Keeps fingers and spray off the 100 V parts inside a water purifier. Datum: a point on the steel rear wall (x right, z up, depth from the wall).
- To enclose: a supply, x = -62 to 0, z = -22 to 30, 28 deep; a mains inlet, x = 33 to 61, z = -17 to 31, with tabs 31 deep and 25 more for wires; an earth stud at (41, -29), 12 long.
- Wall holes, 3.4 mm, reached from outside: x = ±40, z = ±49.5.
- Vents in the wall, to lie inside the gasket: seven upright slots, 3 x 12 mm, centred at x = -55 to -7, z = -29.
- A 3 mm foam gasket lies on the wall round the parts; it seals when squeezed by a third.
- A low-voltage lead leaves downward at x = 7, 7 mm from the wall.
- Room: side wall at x = -74; a nut above at z = 58. On the right, beyond 15 mm depth, stay within x = 67 for a cartridge clip.
- It must insulate, resist flame and come off only with a tool. 2,000 a year.

One seamless tub is the surest barrier, since spray inside the cabinet finds no joint except the one at the wall. The tub can't stop spray from behind, where the wall's vents open into it, so the cabinet's back must be kept dry. Flame-retardant ABS insulates and moulds well with 2 mm sides.

The tub is 134 x 82 mm and stands 62 mm off the wall, which leaves 60 mm inside for the inlet's tabs and wires. Its sides draw in by 1.5° for the mould, and this also keeps the right side clear of the clip.

A 2.5 mm flange presses on the gasket. Four bosses reach 2 mm further and land on the wall, so the 3 mm foam is always squeezed to 2 mm, however hard the screws are driven. The flange is wider above and below, 13 mm, to carry these bosses outside the gasket. Tapping screws enter them from behind the wall.

The lead leaves by a notch in the underside, where spray doesn't fall in. It is about 9 mm wide, and the foam closes its first 2 mm, so a 12 mm test finger can't pass.

The part in FreeCAD (millimetres):

```python
"""Mains cover. A seamless insulating tub on a gasket, built on the wall's face about the brief's datum: x is right, y is up (the brief's z) and z is the depth from the wall. COVER_AT, REAR and WIRE_EXIT are places in the whole cabinet. Its bosses land on the wall; the low-voltage lead leaves by a notch underneath."""

import math

import FreeCAD as App
import Part
from FreeCAD import Vector

PLASTIC = 2.5
PILOT, PILOT_DEPTH, SCREW_BOSS = 2.3, 9.5, 6.5  # for tapping screws 2.9
DEPTH = 204
SHEET = 1
REAR = DEPTH - 2 * SHEET
COVER, COVER_AT, COVER_FLANGE, COVER_T, COVER_R, COVER_SCREWS = (134, 82, 62), (-49, 325), (4, 13), 2, 6, (80, 99)
GASKET_GAP = 2
WIRE_NOTCH = 8
WIRE_EXIT = Vector(-42, REAR - 7, COVER_AT[1] - COVER[1] / 2)


def turned(*profile):
    """A profile of (diameter, z) corners, revolved about z."""
    points = [Vector(d / 2, 0, z) for d, z in profile]
    face = Part.Face(Part.makePolygon(points + points[:1]))
    return face.revolve(Vector(0, 0, 0), Vector(0, 0, 1), 360)


def rounded_rectangle(length, width, radius, z):
    """A centred wire with rounded corners, at height z."""
    x, y = length / 2 - radius, width / 2 - radius
    corners = [(x, y, 0), (-x, y, 90), (-x, -y, 180), (x, -y, 270)]
    arcs = [Part.makeCircle(radius, Vector(cx, cy, z), Vector(0, 0, 1), a, a + 90) for cx, cy, a in corners]
    edges = []
    for arc, following in zip(arcs, arcs[1:] + arcs[:1]):
        edges += [arc, Part.makeLine(arc.Vertexes[-1].Point, following.Vertexes[0].Point)]
    return Part.Wire(edges)


def cover_form(inset):
    length, width, depth = COVER
    top = depth - inset
    draft = (top - GASKET_GAP) * math.tan(math.radians(1.5))
    form = Part.makeLoft([
        rounded_rectangle(length - 2 * inset, width - 2 * inset, COVER_R - inset, GASKET_GAP),
        rounded_rectangle(length - 2 * (inset + draft), width - 2 * (inset + draft), COVER_R - inset - draft, top),
    ], True, True)
    rim = [e for e in form.Edges if abs(e.CenterOfMass.z - top) < 0.001]
    return form.makeFillet(COVER_T + 1 - inset, rim)


length, width, _ = COVER
flange = Part.Face(rounded_rectangle(
    length + 2 * COVER_FLANGE[0], width + 2 * COVER_FLANGE[1], COVER_R + COVER_FLANGE[0], GASKET_GAP
)).extrude(Vector(0, 0, PLASTIC))
cover = flange.fuse(cover_form(0)).removeSplitter()
cover = cover.cut(cover_form(COVER_T))

boss = turned((0, 0), (SCREW_BOSS, 0), (SCREW_BOSS, GASKET_GAP), (SCREW_BOSS - 0.3, PILOT_DEPTH), (0, PILOT_DEPTH))
pilot = Part.makeCone(PILOT / 2 + 0.05, PILOT / 2 - 0.05, PILOT_DEPTH)
screws = [Vector(i * COVER_SCREWS[0] / 2, j * COVER_SCREWS[1] / 2, 0) for i in (-1, 1) for j in (-1, 1)]
cover = cover.multiFuse([boss.translated(p) for p in screws]).removeSplitter()
cover = cover.cut([pilot.translated(p) for p in screws])

x, y = WIRE_EXIT.x - COVER_AT[0], -(width / 2 - 2 * COVER_T)
height = REAR - WIRE_EXIT.y + WIRE_NOTCH / 2
bottom = (WIRE_NOTCH + 1) / 2
top = bottom - height / math.tan(math.radians(87))
notch = Part.Face(Part.makePolygon([
    Vector(x - bottom, y, 0),
    Vector(x + bottom, y, 0),
    Vector(x + top, y, height),
    Vector(x - top, y, height),
    Vector(x - bottom, y, 0),
])).extrude(Vector(0, -2 * COVER_FLANGE[1], 0))

result = cover.cut(notch).removeSplitter()
Part.show(result)
```
